Background: a drone's radar sits in a shallow tub of thin ASA sheet, closed by a screwed lid on a soft gasket. The walls are only 1.5 mm thick and offer neither a seat for the gasket nor a hold for screws. Design what provides both.

Datum: the tub's middle, in plan.

- Inside the walls the tub measures 297 x 397 mm.
- Lid holes along the sides: x = ±143.5, y = ±35, ±105, ±175.
- Lid holes at the ends: x = 0 and ±75, y = ±185.5. They are set inward because a crossbar passes over each end.
- The lid's 2.9 mm tapping screws reach 5.7 mm below the gasket's seat.
- No water may get in past a screw.
- A shield of 208 x 360 mm lifts out through the opening.
- Rain, sun, -20 to 50 °C. Mass matters.
- 100 a year.

The seat must be flat, join the walls without a leak, and grow with them in the heat. A single frame of ASA, the walls' own material, does all three when bonded in. It is milled from 8 mm sheet on a router, so it needs no mould and has no joints at the corners. A 6 mm cutter leaves a radius of 3 mm where each pad meets the frame, which is in nothing's way. It must not be laser-cut: ASA this thick melts and chars, and gives off hydrogen cyanide.

The thickness comes from the screws. Their pilot holes are 2.3 mm wide and 6.5 mm deep, drilled in a jig. They stay blind, with 1.5 mm of plastic under them, so water that runs down a thread ends there.

The frame is 10 mm wide, which puts the side screws in its middle. At the ends the screws lie 13 mm from the wall. Six local pads reach 8 mm further in for them, and the rest of the frame stays narrow. It weighs about 120 g. Between the pads 361 mm remain, just enough for the shield.

The model, in build123d:

```python
"""Tub ledge. The screws' holes are blind, so that no water gets past the gasket."""

import math
from build123d import *

SIDES = (1, -1)  # the aircraft's left and right
BOX_W = 300
BOX_L = 400
PANEL_T = 1.5
LEDGE_W = 10
LEDGE_T = 8
LEDGE_PILOT = (2.3, 6.5)
END_SCREWS = [(x, end * 185.5) for x in (-75, 0, 75) for end in SIDES]  # behind the crossbars
LID_SCREWS = [(side * 143.5, y) for y in (-175, -105, -35, 35, 105, 175) for side in SIDES] + END_SCREWS
CUT = Mode.SUBTRACT
Z = Vector(0, 0, 1)
FROM_BASE = (Align.CENTER, Align.CENTER, Align.MIN)


def rod(at, along, d, length, mode=Mode.ADD):
    with Locations(Plane(at, z_dir=along)):
        Cylinder(d / 2, length, align=FROM_BASE, mode=mode)


def bore(at, along, d, length):
    rod(at, along, d, length, CUT)


ROOM_W = BOX_W - 2 * PANEL_T
ROOM_L = BOX_L - 2 * PANEL_T


def rim_ring(thickness, hole_d, hole_depth, play=0):
    with BuildPart() as ring:
        with BuildSketch():
            Rectangle(ROOM_W - play, ROOM_L - play)
            RectangleRounded(ROOM_W - 2 * LEDGE_W, ROOM_L - 2 * LEDGE_W, 6, mode=CUT)
            with Locations(*[(x, y + math.copysign(3, y)) for x, y in END_SCREWS]):
                RectangleRounded(12, 16, 5)
        extrude(amount=thickness)
        for x, y in LID_SCREWS:
            bore((x, y, thickness), -Z, hole_d, hole_depth)
    return ring.part


result = rim_ring(LEDGE_T, *LEDGE_PILOT)
```
